This lever holds a clay thrower's arm until a chain pulls it away. Datum: its pivot, an 8 mm shoulder screw across a rectangular beam.

The beam's top is 14 mm above the pivot and its underside 11 mm below. Slots 5 mm wide in both let the latch through, and their ends stop it. At rest it leans back 3 degrees.

The arm's tooth, 2 mm thick, passes 70 to 72 mm above the pivot and ends 0.5 mm behind it. It presses sideways, along the pivot axis, with up to 80 N. It must come free after about 5 degrees of rearward swing. The latch must be able to swing 65 degrees, where its lower end meets the slot.

A chain hook of 3.5 mm wire pulls it rearward from above the tooth. A return spring of 0.9 mm wire pulls it forward from an anchor 65 mm ahead of the pivot and 14 mm up. Expect grit and rain. 3,000 a year.

The arm pushes along the pivot axis, so a flat plate can hold it on its side face without being turned. I cut it by laser from 4 mm S235, tumble it and plate it with zinc. That leaves 1 mm of play in the slots for grit.

The plate is 18 mm wide. At the tooth's height its front edge overlaps the tooth by about 6 mm, so roughly 5 degrees of swing frees the arm. The 80 N acts 57 mm above the beam and bends the plate with 4.6 N·m, or 95 MPa.

It rises 108 mm above the pivot, with two 7 mm holes above the tooth that give the hook a choice of leverage. A 3 mm eye, 32 mm up, takes the return spring. The tail reaches 26 mm down, through the beam's lower slot, and its front is cut on a slant.

CAD program (FreeCAD, mm):

```python
"""Latch."""

import FreeCAD as App
import Part
from FreeCAD import Vector

CLOSE = {8: 8.3, 10: 10.3}  # holes at pivots
PLATE_T = 4
LATCH_W, LATCH_UP, LATCH_DOWN, LATCH_HOLES, LATCH_EYE = 18, 108, 26, (84, 97), (5, 32)
ANCHOR_D = 3
LATCH_HOLE_D = 7

half = LATCH_W / 2
outline = [(-half, -LATCH_DOWN), (0.5, -LATCH_DOWN), (half, 0), (half, LATCH_UP), (-half, LATCH_UP)]
wire = Part.makePolygon([Vector(0, y, z) for y, z in outline + outline[:1]])
latch = Part.Face(wire).extrude(Vector(PLATE_T, 0, 0))
corners = [e for e in latch.Edges if e.BoundBox.XLength > PLATE_T / 2]
latch = latch.makeFillet(4, corners)

holes = [(0, 0, CLOSE[8])]
holes += [(0, z, LATCH_HOLE_D) for z in LATCH_HOLES]
holes.append((*LATCH_EYE, ANCHOR_D))
for y, z, d in holes:
    latch = latch.cut(Part.makeCylinder(d / 2, PLATE_T + 2, Vector(-1, y, z), Vector(1, 0, 0)))

result = latch
Part.show(result)
```
